- Upright inside the hinge edge of an oven door, 965 mm high and 45 kg.
- Datum: heights from the door's lower edge, depths from its front face.
- The 1 mm outer skin wraps front, side, top and bottom. Its top front edge is bevelled 33 x 33 mm. The rear plate begins at depth 79.
- Two hinges outside the skin: M6 at heights 102, 178, 789 and 865, depth 58. The pins are 458 mm from the door's centre.
- Rear plate: M5 at 120, 360, 600 and 840, 16 mm in from the door's hinge side.
- Cross rails, 30 mm square, meet its inner side at heights 16 and 949, depth 64.
- Cables cross it at height 46, depth 54, in a 20 mm bush. Their elbow outside has four M4 screws, 22 mm above and below and 16.75 mm in front and behind.
- The door seals push this edge forward with about 560 N and need even pressure.
- 120 a year.

Even seal pressure asks for stiffness from front to back, so the tube stands with its longer side that way: 30 x 50 mm, in S235. Under 560 N spread along it, it bows less than 0.1 mm between the hinges.

The wall is 3 mm for the sake of the screws. The cable elbow's M4 screws are tapped straight into it and get four turns of thread. The hinges load one flat wall, with 45 x 9.81 x 458 / 687 = 294 N a hinge from the door's weight.

Hinges and rear plate use blind rivet nuts, four M6 and four M5, in countersunk holes so that the sheets lie flat. A 20 mm hole through both sides takes the cable bush, and clears the lower cross rail by 5 mm.

The tube is sawn to 950 mm. It ends 10 mm below the door's top, because a full-length tube would strike the bevel. It is welded to rails and skin, and powder coated with them.

CAD program (CadQuery, mm):

```python
"""Hinge stile.

z = 0 is the tube's lower end, 5 mm above the door's lower edge. x = y = 0 is the tube's middle, at depth 54;
y runs rearward, and the hinges are on the -x side.
The heights in the constants count from the floor, 640 mm below the door's lower edge, and PAN_HOLES_Z from CHAMBER_Z.
"""

import cadquery as cq

RIVET_NUTS = {4: (6, 6.9, 8, 1.2, 5), 5: (7, 7.9, 9.4, 1.3, 5.5), 6: (9, 9.9, 12, 1.7, 6.5)}  # hole, sunk head, diameter and height of the fold, thread
WALL = 2
HEAVY_WALL = 3
PAN_Y = 81
PAN_T = 2
STILE, STILE_DEPTH, STILE_Z = 30, 50, (645, 1595)
PAN_HOLES_Z = (-360, -120, 120, 360)
HINGE_Y, HINGE_Z = 91, (780, 1467)
HINGE_HOLES = (33, 76)  # from the pin, and apart
ELBOW_HOLES = (33.5, 44)
ELBOW_DOOR = (54, 686)
CHAMBER_Z = 1120
SIDES = (-1, 1)

STILE_Y = PAN_Y - PAN_T - STILE_DEPTH / 2
DOOR_NUTS = [(CHAMBER_Z + z - STILE_Z[0], 0) for z in PAN_HOLES_Z]
STILE_NUTS = [
    (z + s * HINGE_HOLES[1] / 2 - STILE_Z[0], HINGE_Y - HINGE_HOLES[0] - STILE_Y)
    for z in HINGE_Z
    for s in SIDES
]


def hollow_section(wall, w, h, length):
    outer = cq.Workplane("XY").rect(w, h).extrude(length).edges("|Z").fillet(2 * wall)
    inner = (
        cq.Workplane("XY")
        .rect(w - 2 * wall, h - 2 * wall)
        .extrude(length)
        .edges("|Z")
        .fillet(wall)
    )
    return outer.cut(inner)


def nut_seats(tube, face, places, d=5):
    """Countersunk holes for rivet nuts at these places on a face of the tube."""
    hole, head, *_ = RIVET_NUTS[d]
    return tube.copyWorkplane(face).pushPoints(places).cskHole(hole, head, 90, depth=2 * WALL)


# Both faces have their local x along the stile
back = cq.Workplane("ZX", origin=(0, STILE_DEPTH / 2, 0))
side = cq.Workplane("ZY", origin=(-STILE / 2, 0, 0))
elbow = (ELBOW_DOOR[1] - STILE_Z[0], ELBOW_DOOR[0] - STILE_Y)

tube = hollow_section(HEAVY_WALL, STILE, STILE_DEPTH, STILE_Z[1] - STILE_Z[0])
tube = nut_seats(tube, back, DOOR_NUTS)
tube = nut_seats(tube, side, STILE_NUTS, 6)
tube = tube.copyWorkplane(side).pushPoints([elbow]).hole(20)
tube = (
    tube.copyWorkplane(side)
    .center(*elbow)
    .rarray(ELBOW_HOLES[1], ELBOW_HOLES[0], 2, 2)
    .hole(4, depth=2 * HEAVY_WALL)  # M4
)

result = tube
```
